The cover closes the front of a 20 mm air cylinder and lets a 9.95 mm rod slide through. All positions are from the cylinder body's front face.

The bore opens to 21 mm for the first 6.6. A fixed brass washer ends at 4.5 and holds the cover in. Its spigot, 13.9 in diameter, reaches 1 further and retains a rod seal of 10 × 14 × 2.8. An O-ring of 17.5 × 1.5 seals the bore. A 4 mm air passage enters the bore from the side at 28.5 and must feed the space behind the cover, even when the piston's 16 mm rubber ring rests on the cover at 33.

The rod brings no side load except its own weight. Air reaches 0.7 MPa, and the ring strikes with up to 0.6 kN. There are two per slide, so 8,000 a year.

Everything here is round, so the cover is turned from 6061-T6 and anodised. A lightly loaded rod can run directly in the 10 mm bore, which keeps about 24 mm of length behind the seal.

A flange 20.9 mm across and 2 mm thick sits in the wider mouth. The bore's step and the washer hold it both ways.

The cover must reach 33 mm to meet the rubber ring, which takes it past the air passage. From 24 mm on it therefore slims to 17 mm, and a 1.5 mm gap all round leads the air to the piston. The O-ring groove is centred at 19.5 mm, ahead of the passage. Its 17.6 mm root leaves 1.2 mm for the 1.5 mm cord, a squeeze of 20 %.

The seal's recess is 14 mm wide and 4.2 mm deep: 1 mm for the spigot and 3.2 mm for the seal.

The part in CadQuery (millimetres):

```python
"""Rod cover. The slim nose leaves the front air passage open.

z runs to the rear from the flange's front face, which sits 4.5 behind the cylinder body's front face.
"""

import math
import cadquery as cq

LOOSE_PLAY = 0.1
LEAD_IN = 0.3
BORE_D = 20
MOUTH_D = 21
SEAL_LEAD_ANGLE = 30
ROD_D = 10
SUPPORT_SPIGOT = 1
COVER_L, COVER_FLANGE, COVER_SEAT_L, COVER_NOSE_D, COVER_GROOVE_AT = 28.5, 2, 19.5, 17, 15
ROD_SEAL_D = 14
ROD_SEAL_ROOM = 3.2
ORING_GROOVE_D = 17.6
ORING_GROOVE_W = 2
SEAL_LEAD = LEAD_IN / math.tan(math.radians(SEAL_LEAD_ANGLE))


def solid_section(rows):
    """The outline of a round piece from rows of (diameter, z), closed along the axis."""
    points = [(0, rows[0][1]), *[(d / 2, z) for d, z in rows], (0, rows[-1][1])]
    return cq.Workplane("XZ").polyline(points).close()


def groove(at, width, root_d):
    """The cutter for a square groove round the piece."""
    return cq.Workplane("XY", origin=(0, 0, at - width / 2)).circle(root_d).circle(root_d / 2).extrude(width)


def cover_outline():
    d, flange = BORE_D - LOOSE_PLAY, MOUTH_D - LOOSE_PLAY
    return [(flange, 0), (flange, COVER_FLANGE), (d, COVER_FLANGE), (d, COVER_SEAT_L - SEAL_LEAD), (d - 2 * LEAD_IN, COVER_SEAT_L),
            (COVER_NOSE_D, COVER_SEAT_L), (COVER_NOSE_D, COVER_L)]


cover = (
    solid_section(cover_outline())
    .revolve(360, (0, 0), (0, 1))
    .cut(groove(COVER_GROOVE_AT, ORING_GROOVE_W, ORING_GROOVE_D))
    .faces(">Z").workplane().hole(ROD_D)
    .faces("<Z").workplane().hole(ROD_SEAL_D, SUPPORT_SPIGOT + ROD_SEAL_ROOM)
    # lead-ins at both ends, outside and in the holes' mouths
    .faces("<Z or >Z").edges().chamfer(LEAD_IN)
)

result = cover
```
